A cabinet door needs something on the frame to close against and to lock behind.

Take the post's face towards the opening as zero, and measure depth from the cabinet's outer face. The door's rim lands 3 to 4.5 mm from the post, at a depth of 15 mm. The lock turns on an axis 45 mm from the post. Its cam is 14 mm wide at the tip, reaches back to 10 mm from the post and bears at a depth of 18 mm. The lock's barrel is 19 mm across. Lock and strike share the same mid-height.

Someone may pull on the locked door with 200 N. The frame is welded and coated. Twenty a year.

Rim and cam bear on opposite sides, at depths of 15 and 18 mm, so a flat 3 mm tab does both jobs: stop in front, catch behind.

It stands 25 mm out from the post. That gives the cam 15 mm of overlap and still leaves about 10 mm to the lock's barrel. It is 60 mm high, much more than the cam, so the weld to the post is long. It is welded along the back only: in front, a 3 mm fillet would reach the rim and hold the door off its stop, while behind, the cam stays 10 mm from the post.

With the 200 N pull at the free edge, the root sees 200 × 25 / 90 mm³ = 56 MPa, low for S235.

The tab is laser-cut. Its two free corners are rounded to 4 mm because hands reach past them into the cabinet.

CAD program (build123d, mm):

```python
"""Door strike. x runs from the post's face into the opening, y up from mid-height; z = 0 is the tab's back, at a depth of 18 mm, and z points out of the cabinet."""

from build123d import *

STRIKE = (25, 60, 3)


def outline(corners):
    """A sketch through corners (u, v), or (u, v, radius) where they are rounded."""
    if sum(a[0] * b[1] - a[1] * b[0] for a, b in zip(corners, corners[1:] + corners[:1])) < 0:
        corners = corners[::-1]
    with BuildSketch() as sketch:
        Polygon(*[c[:2] for c in corners], align=None)
        for u, v, radius in (c for c in corners if len(c) > 2 and c[2]):
            fillet(sketch.vertices().sort_by_distance((u, v, 0))[0], radius)
    return sketch.sketch


def prism(shape, axis, span, mode=Mode.ADD):
    """Extrudes corners or a sketch over span: along z they are (x, y), along y (x, z), along x (y, z)."""
    lo, hi = sorted(span)
    plane = {"z": Plane.XY.offset(lo), "y": Plane.XZ.offset(-hi), "x": Plane.YZ.offset(lo)}[axis]
    extrude(plane * (outline(shape) if isinstance(shape, list) else shape), hi - lo, dir=plane.z_dir, mode=mode)


with BuildPart() as part:
    prism([(0, -STRIKE[1] / 2), (STRIKE[0], -STRIKE[1] / 2, 4), (STRIKE[0], STRIKE[1] / 2, 4), (0, STRIKE[1] / 2)], "z", (0, STRIKE[2]))

result = part.part
```
